- At each end of a measuring bridge's travel, trips a limit switch and then meets a rubber buffer.
- Datum: guide rail's centre plane, table top, end face of the bridge's shoe. Distances run toward the table's middle.
- Shoe: M3 threads, 8 mm deep, at 44 across and 7 up, and at 46 across and 15 up.
- Buffer: 12 mm across, centred 77 across, 21 up.
- Switch: 8 mm wide, centred 65 across, top at 13 up. It senses any metal within 2 mm, at a spot 10 mm before the buffer's face, and must stay tripped until the bridge stands.
- A fixed wall stands 88.5 across. A cover moves with the bridge: lower edge 22 up, outer face 55 across.
- Worst hit: 46 kg at 200 mm/s with the drive still pushing 124 N; the buffer gives about 5 mm.
- 300 a year, same at both ends.

The hit carries 0.5 × 46 × 0.2² = 0.92 J. Over 5 mm that averages 184 N, and 308 N with the drive; a springy buffer peaks at about twice that, 616 N. The flag overhangs the shoe, and its neck under the cover is only 7 mm high. With 20 mm of thickness along the travel, the neck's modulus is 467 mm³; 616 N at 22 mm bends it to 29 MPa.

The same 20 mm keeps the switch covered: when the flag meets the buffer, it has passed the spot by 10 mm and still has 10 mm to go.

Its underside runs 14 mm above the table, 1 mm over the switch; only the foot on the shoe's end, up to 55 mm across, reaches down to 2 mm above the table. Beyond the cover it rises to 28 mm, so that it covers the whole buffer, and it ends 3.5 mm from the wall.

The stepped outline is milled from aluminium bar, which this switch senses. The outline is the same through the whole thickness, so one flag fits either end.

The model, in FreeCAD:

```python
"""Flag."""

import math
import FreeCAD as App
import Part
from FreeCAD import Vector

TABLE = 850
RIGHT_X = 395
SHOE_UNDER = 852
FLAG_T, FLAG_SCREWS = 20, [(-44, 857), (-46, 865)]
RIGHT_SKIRT = 872
STOP_W = 16
STOP_H = 30
Y_STOP_X = 318
STRIKER_UNDER = 14
BAR_SWITCH = (59, 8)
CLEARANCE = {3: 3.4, 4: 4.5, 5: 5.5, 6: 6.6, 8: 9}
Y = Vector(0, 1, 0)


def outline(points):
    """A face in the xz plane through corners (x, z, radius)."""
    corners = [Vector(x, 0, z) for x, z, r in points]
    arcs = []
    for i, corner in enumerate(corners):
        radius = points[i][2]
        back = (corners[i - 1] - corner).normalize()
        ahead = (corners[(i + 1) % len(corners)] - corner).normalize()
        half = back.getAngle(ahead) / 2
        reach = radius / math.tan(half)
        middle = corner + (back + ahead).normalize() * (radius / math.sin(half) - radius)
        arcs.append((corner + back * reach, middle, corner + ahead * reach))
    edges = []
    for i, arc in enumerate(arcs):
        edges.append(Part.Arc(*arc).toShape())
        edges.append(Part.LineSegment(arc[2], arcs[(i + 1) % len(arcs)][0]).toShape())
    return Part.Face(Part.Wire(edges))


def clear(part, spots, way, d, depth):
    """Clearance holes for screws of size d."""
    return part.cut([Part.makeCylinder(CLEARANCE[d] / 2, depth, at, way) for at in spots])


def make_flag():
    """Passes over the limit switch and then meets the buffer, at each end of the bridge's travel.
    x runs from the rail's centre plane, negative toward the table's middle; y through the thickness; z up from the floor, with the table top at 850."""
    far, near = Y_STOP_X - STOP_W / 2 - RIGHT_X, Y_STOP_X + STOP_W / 2 + BAR_SWITCH[1] + 2 - RIGHT_X
    low, high = TABLE + STRIKER_UNDER, TABLE + STOP_H - 2
    profile = outline([
        (far, low, 2),
        (near + 4, low, 3.5),
        (near + 4, SHOE_UNDER, 2),
        (-38, SHOE_UNDER, 2),
        (-40, RIGHT_SKIRT - 1, 2),
        (near - 2, RIGHT_SKIRT - 1, 3.5),
        (near - 2, high, 2),
        (far, high, 2),
    ])
    flag = profile.extrude(Y * FLAG_T)
    return clear(flag, [Vector(x, 0, z) for x, z in FLAG_SCREWS], Y, 3, FLAG_T)


result = make_flag()
Part.show(result)
```
